Air at 3 kPa below atmosphere passes from a round moulded wall into a fan's duct cover, and the joint between them must not leak. The wall's top edge is 1.7 mm wide at a mean radius of 35 mm. It enters a groove in the cover between radii 33.2 and 36.8 mm, and stops 1.4 mm short of the groove's floor, a gap set by the cover's screw bosses. The joint is damp, stands still and is opened only for repair. One is needed per robot, 100,000 a year.

The gap is fixed by the bosses, so the seal must be soft enough not to lift the cover off them. Foam does this where solid rubber would push back much harder, and 3 kPa asks little of it. It must be a soft closed-cell foam, since open cells squeezed this little would let air through and soak up the damp.

The ring is 2 mm thick. Squeezed to 1.4 mm it gives up 30%, which leaves 0.6 mm to take up warp in the two mouldings. Its radii of 33.4 and 36.6 mm leave 0.2 mm to each wall of the groove, so it drops in without folding. It also overlaps the wall's edge by about 0.7 mm on both sides, in case the parts sit off centre.

A flat ring is cut from sheet on a steel-rule die, with no mould to pay for.

CAD program (FreeCAD, mm):

```python
"""Duct gasket."""

import FreeCAD as App
import Part
from FreeCAD import Vector

GASKET_T, GASKET_IN, GASKET_OUT = 2, 33.4, 36.6


def ring(inner, outer, z0, z1):
    """A round wall between two radii, from z0 to z1."""
    base = Vector(0, 0, z0)
    return Part.makeCylinder(outer, z1 - z0, base).cut(Part.makeCylinder(inner, z1 - z0, base))


gasket = ring(GASKET_IN, GASKET_OUT, 0, GASKET_T)

result = gasket
Part.show(result)
```
